The top plate of a lifting magnet joins its poles and carries everything else; 48 a year. Datum is its centre, x across and y along.

Below it stand a centre pole, 1800 mm long and 40 mm thick, and two outer poles, 2200 mm long and 20 mm thick. Round the centre pole goes a winding 150 mm wide, with 14 mm of insulation inside it and at least 40 mm of potting resin outside. Plates 8 mm thick close the magnet's ends. On top, two lifting ribs, 25 mm thick, run along x = ±165 mm.

A terminal box sits between the ribs at y = 480 mm. Its two M8 bolts are 160 mm apart across the magnet. Three leads of 5 to 6 mm drop from it to the windings, between x = 24 and 44 mm. The pole works at about 1 T.

Magnetically this plate is a bridge. The centre pole's flux splits and half goes to each side, so 20 mm carries it at the same density as the 40 mm pole. Thicker steel would only add weight to every lift. S235 is low in carbon and takes flux well.

Across the magnet, 40 mm of pole, twice 164 mm of insulation and winding, and twice 20 mm of outer pole make 408 mm. A width of 500 mm leaves 46 mm of resin on each side. The 2200 mm length matches the outer poles, so they are welded along their full length.

The ends miss the 40 mm of resin. Along the magnet, 1800 mm of pole, twice 164 mm of insulation and winding, and twice 8 mm of end plate make 2144 mm, which leaves only 28 mm at each end. This plate, the outer poles and the shield under the winding must each grow by 24 mm, the plate to 2224 mm.

The plate is laser-cut. One 32 mm hole at x = 36, y = 480 mm passes all three leads, close beside the centre pole. The two M8 holes are tapped into the plate, as the resin below leaves no room for nuts.

The part in FreeCAD (millimetres):

```python
"""Magnet yoke, drawn with x along the magnet, y across it and z down."""

import FreeCAD as App
import Part
from FreeCAD import Vector


def row(count, pitch):
    """Evenly spaced places about zero."""
    return [(k - (count - 1) / 2) * pitch for k in range(count)]


# two-bolt foot of sensors and boxes
UNIT_FOOT_BOLT = 8
UNIT_FOOT_PITCH = 160

BEAM_DECK_CABLE_Y = 480  # the terminal box's place along the magnet

MAGNET_LENGTH = 2200
MAGNET_WIDTH = 500
MAGNET_T = 20

COIL_LEAD_HOLE = 32
COIL_HOLE_X = 36


def holes(diameter, centres, thickness):
    return [Part.makeCylinder(diameter / 2, thickness + 2, Vector(x, y, -thickness / 2 - 1)) for x, y in centres]


def plate(length, width, thickness, *drilled):
    part = Part.makeBox(length, width, thickness, Vector(-length / 2, -width / 2, -thickness / 2))
    for diameter, centres in drilled:
        part = part.cut(holes(diameter, centres, thickness))
    return part


def foot_holes(centre):
    return [(centre[0] + x, centre[1]) for x in row(2, UNIT_FOOT_PITCH)]


taps = [(y, x) for x, y in foot_holes((0, BEAM_DECK_CABLE_Y))]

result = plate(MAGNET_LENGTH, MAGNET_WIDTH, MAGNET_T, (UNIT_FOOT_BOLT, taps), (COIL_LEAD_HOLE, [(BEAM_DECK_CABLE_Y, COIL_HOLE_X)]))
Part.show(result)
```
